Top of a turning tower; it carries a sliding head. 60 a year. Datum: tower axis at the cap's underside, x outward.

- Below: three posts tapped M5, at radius 48 and 90, 210 and 330 degrees.
- Round it: a loose tube, 154 outside and 148 inside, ending 7.5 up. Its set screws press inward 4 up.
- On top: a rail carriage centred on (46, 0), with M3 threads 4 deep on a 25 square.
- Below at (38, 34): a 35 mm motor, pilot 22, M3 threads 4.5 deep on a 26 square. Its 20 mm pinion passes upward, with teeth from 18 up.
- At (48, -38.5): an 18.05 mm steel bush for leads, which also stops the slide.
- The head's skirts enter beyond x 24, at y ±49.5 to ±60.1, down to 8.5 up.
- Load: 5 kg, with its centre up to 200 mm out.

The head's moment is 50 N x 200 mm = 10 N m. Along x, two of the posts stand 83 mm apart, so each sees about 120 N, which an M5 screw carries easily. The pinion and the screw lengths set the thickness instead. At 17 mm the cap stays 1 mm below the pinion's teeth, and an M3x20 screw from below still has 3 mm of thread in the carriage.

I turn the disc from aluminium 6061-T6, 154 mm across to match the tube, with a spigot 147 mm across and 8 mm high inside it. The holes and slots are then milled.

The motor's pilot hole is 22.2 mm and goes right through, so motor and pinion go in together. Its screw heads sit in deep counterbores on a 4 mm floor. The 18 mm hole grips the bush. Two open slots, with floors 7.8 mm up, let the skirts run in.

CAD program (FreeCAD, mm):

```python
"""Column cap."""

import math
import FreeCAD as App
import Part
from FreeCAD import Vector

DOWN = Vector(0, 0, -1)
CLEAR = {2: 2.4, 3: 3.4, 4: 4.5, 5: 5.5, 6: 6.6}  # clearance holes


def grid(dx, dy, x=0, y=0):
    return [(x + i * dx, y + j * dy) for i in (-1, 1) for j in (-1, 1)]


def ring(r, count, start=0):
    return [(r * math.cos(a), r * math.sin(a)) for a in (math.radians(start + 360 * k / count) for k in range(count))]


def level(z, places):
    return [Vector(u, v, z) for u, v in places]


HUB_SCREWS = ring(48, 3, 90)
NEMA14 = (35, 40, 26, 3, 22)
COLUMN_D = 154
COLUMN_WALL = 3
CAP_T = 17
CAP_SPIGOT = 8
COLUMN_PLAY = 0.5
SPIGOT_R = COLUMN_D / 2 - COLUMN_WALL - COLUMN_PLAY
CAP_SLOT, CAP_SLOT_Z, MOTOR_SCREW_Z = (20, 49, 61.5), CAP_SPIGOT - 0.2, 4  # from x, between y: the head's skirts run in here when it draws back
RAIL15 = (180, 15, 10, 40, 16, 32, 58.8, 25)
REACH_CARRIAGE_X = 46
REACH_MOTOR = (38, 34)
BUSH = (48, -38.5)
BUSH_HOLE = 18


def holes(points, d, depth):
    return [Part.makeCylinder(d / 2, depth, p, DOWN) for p in points]


def countersinks(points, screw, depth):
    cones = [Part.makeCone(1.12 * screw + 0.05, 0.05, 1.12 * screw, p, DOWN) for p in points]
    return holes(points, CLEAR[screw], depth) + cones


def slot(side):
    width = CAP_SLOT[2] - CAP_SLOT[1]
    y = side * sum(CAP_SLOT[1:]) / 2 - width / 2
    box = Part.makeBox(50, width, CAP_T, Vector(CAP_SLOT[0], y, CAP_SLOT_Z))
    upright = [e for e in box.Edges if e.BoundBox.ZLength > CAP_T / 2]
    return box.makeFillet(4.5, upright)


spigot = Part.makeCylinder(SPIGOT_R, CAP_SPIGOT)
rim = Part.makeCylinder(COLUMN_D / 2, CAP_T - CAP_SPIGOT, Vector(0, 0, CAP_SPIGOT))
part = spigot.fuse(rim)

cuts = countersinks(level(CAP_T, HUB_SCREWS), 5, CAP_T)
cuts += holes(level(CAP_T, [REACH_MOTOR]), NEMA14[4] + 0.2, CAP_T)
for d, floor in ((CLEAR[3], 0), (6.5, MOTOR_SCREW_Z)):
    cuts += holes(level(CAP_T, grid(NEMA14[2] / 2, NEMA14[2] / 2, *REACH_MOTOR)), d, CAP_T - floor)
cuts += holes(level(CAP_T, grid(RAIL15[7] / 2, RAIL15[7] / 2, REACH_CARRIAGE_X)), CLEAR[3], CAP_T)
cuts += holes(level(CAP_T, [BUSH]), BUSH_HOLE, CAP_T)
cuts += [slot(side) for side in (-1, 1)]
for tool in cuts:
    part = part.cut(tool)

result = part.removeSplitter()
Part.show(result)
```
